- Carries a cable clamp beside a robot's elbow, where two bundles arrive in a free loop from the upper arm.
- Fixing: a flat cast pad on the elbow, about 42 × 54 mm, with two M6 threads 28 mm apart, one above the other.
- Clamp: twin block, 62 mm long upright, 26 mm wide and 31 mm high, held by one M6 screw through its middle and a nut behind.
- Clamp position: screw 80 mm out from the pad's face, level with the middle of the two threads. The clamp's seat is 28 mm forward of them and looks to the rear.
- Load: allow 100 N of cable pull in any direction, reversing with every move.
- Welding spatter; 1,500 a year.

The clamp's seat is square to the pad, so one bend does it: an angle from 4 mm S235 sheet, laser cut, bent and painted.

It is 62 mm wide, the clamp's own length, so the whole block is backed. The worst pull is forward or back at the clamp, 76 mm above the foot's sheet: 100 × 76 / (62 × 4² / 6) = 46 MPa at the bend. A pull to the rear also lifts the heel and bends the foot across its two holes, where less sheet is left: 100 × 78 / ((62 − 2 × 6.6) × 4² / 6) = 60 MPa, the most in the part. That leaves room for years of reversing load.

The foot is 44 mm long, with two 6.6 mm holes. The upright leg ends 96 mm from the pad, 3 mm past the clamp's edge. An inside radius of 5 mm at the bend keeps the outer skin from cracking. The clamp stands over the foot's screws, so the stay is screwed on first and the clamp follows. Its nut sits on the open front side.

The model, in build123d:

```python
"""Cable stay, drawn from the middle of the elbow's axis: x forward, y to the left, z up. The pad's face is at y = -76, and its threads are at x = 142, z = 136 and 164."""

import math
from collections import namedtuple
from build123d import *

Holes = namedtuple("Holes", "name way level at d depth kind", defaults=("through",))  # through, reamed, dowel, tapped, tapped through
Strip = namedtuple("Strip", "line thick bend width place holes")  # sheet folded along a line of its middle; it runs from z = 0 to width
LEAD_IN = 0.5
PITCH = {3: 0.5, 4: 0.7, 5: 0.8, 6: 1.0, 8: 1.25, 10: 1.5, 12: 1.75, 14: 1.5, 16: 2.0, 20: 1.5, 24: 1.5}  # ISO 261; M14, M20 and M24 are fine
TAP_DRILL = {3: 2.5, 4: 3.3, 5: 4.2, 6: 5.0, 8: 6.8, 10: 8.5, 12: 10.2, 14: 12.5, 16: 14.0, 20: 18.5}
CLEAR = {3: 3.4, 4: 4.5, 5: 5.5, 6: 6.6, 8: 9, 10: 11, 12: 13.5, 16: 18}  # ISO 273 medium, but M16 is 0.5 wider
STAY_LEVEL, STAY_AT, STAY_SCREWS = -76, (146, 150), [(142, 136), (142, 164)]
SHEET, SHEET_BEND = 4, 5
STAY_WIDTH, STAY_HEEL, STAY_TOE, STAY_END, ELBOW_CLAMP_OUT = 62, 174, 130, -172, -156
WAYS = {"+X": (1, 0, 0), "-X": (-1, 0, 0), "+Y": (0, 1, 0), "-Y": (0, -1, 0), "+Z": (0, 0, 1), "-Z": (0, 0, -1)}


def spot(way, level, at=(0, 0)):
    return {"X": (level, at[0], at[1]), "Y": (at[0], level, at[1]), "Z": (at[0], at[1], level)}[way[1]]


def facing(way, level=0, at=(0, 0), spin=0):
    """A place on the face that looks along way: its z is that way."""
    return Plane(spot(way, level, at), (0, 1, 0) if way[1] == "X" else (1, 0, 0), WAYS[way]).location * Rot(0, 0, spin)


def revolved(outline, place=Location()):
    """A solid of revolution from (radius, z) points."""
    with BuildPart() as solid:
        with BuildSketch(Plane.XZ):
            with BuildLine():
                Polyline(*[p for p, q in zip(outline, [*outline[1:], outline[0]]) if math.dist(p, q) > 1e-6], close=True)
            make_face()
        revolve(axis=Axis.Z)
    return solid.part.moved(place)


def rod(diameter, z0, z1, place=Location()):
    return Solid.make_cylinder(diameter / 2, abs(z1 - z0), Plane.XY.offset(min(z0, z1))).moved(place)


def pad(size, corner, height, place=Location(), draft=0, edge=0):
    """A block with rounded corners, drafted, with a radius round its top."""
    with BuildPart() as solid:
        with BuildSketch():
            if corner * 2 >= min(size):
                SlotOverall(max(size), min(size), rotation=90 * (size[1] > size[0]))
            elif corner:
                RectangleRounded(*size, corner)
            else:
                Rectangle(*size)
        extrude(amount=height, taper=draft)
        if edge:
            fillet(solid.faces().sort_by(Axis.Z)[-1].edges(), edge)
    return solid.part.moved(place)


def drilled_depth(holes):
    return holes.depth + (3 * PITCH[holes.d] if holes.kind == "tapped" else 1.5 if holes.kind == "dowel" else 0)


def pilot_drill(holes):
    if holes.kind.startswith("tapped"):
        return TAP_DRILL[holes.d]
    return holes.d if holes.kind == "through" else round(holes.d) - (0.2 if holes.d < 13 else 0.5)


def cutter(cut):
    """What one pocket or hole takes away, with its mouth or floor on z = 0."""
    if isinstance(cut, Holes):
        r, core, deep = cut.d / 2, pilot_drill(cut) / 2, drilled_depth(cut)
        if cut.kind in ("tapped", "dowel"):
            return revolved([(0, 0), (r, 0), (r, -cut.depth), (core, -cut.depth), (core, -deep), (0, -deep - 0.6 * core)])
        return rod(cut.d, 0, -cut.depth - 0.5)
    high = abs(cut.top - cut.floor)
    if isinstance(cut.size, tuple):
        return pad(cut.size, cut.corner, high + 0.01)
    r, inner, lead = cut.size / 2, cut.island / 2, LEAD_IN * cut.fit
    if cut.island:
        return revolved([(inner, 0), (r, 0), (r, high), (inner - lead, high), (inner, high - lead)])
    return revolved([(0, 0), (r, 0), (r, high - lead), (r + lead, high), (r + lead, high + 0.01), (0, high + 0.01)])


def machine(cuts):
    """Takes faces, seats and holes out of the part that is being built."""
    for cut in cuts:
        tool, level = cutter(cut), cut.level if isinstance(cut, Holes) else cut.floor
        add([tool.moved(facing(cut.way, level, at)) for at in cut.at], mode=Mode.SUBTRACT)


def cable_stay_strip():
    x, y = STAY_HEEL - SHEET / 2, STAY_LEVEL - SHEET / 2
    return Strip([(STAY_TOE, y), (x, y), (x, STAY_END)], SHEET, SHEET_BEND, STAY_WIDTH, Pos(0, 0, STAY_AT[1] - STAY_WIDTH / 2),
                 [Holes("Stay screws", "+Y", STAY_LEVEL, STAY_SCREWS, CLEAR[6], SHEET), Holes("Clamp screw", "+X", STAY_HEEL, [(ELBOW_CLAMP_OUT, STAY_AT[1])], CLEAR[6], SHEET)])


strip = cable_stay_strip()

with BuildPart() as piece:
    with BuildSketch(Plane(strip.place)):
        with BuildLine():
            FilletPolyline(*strip.line, radius=strip.bend + strip.thick / 2)
        trace(line_width=strip.thick)
    extrude(amount=strip.width, dir=Plane(strip.place).z_dir)
    machine(strip.holes)

result = piece.part
```
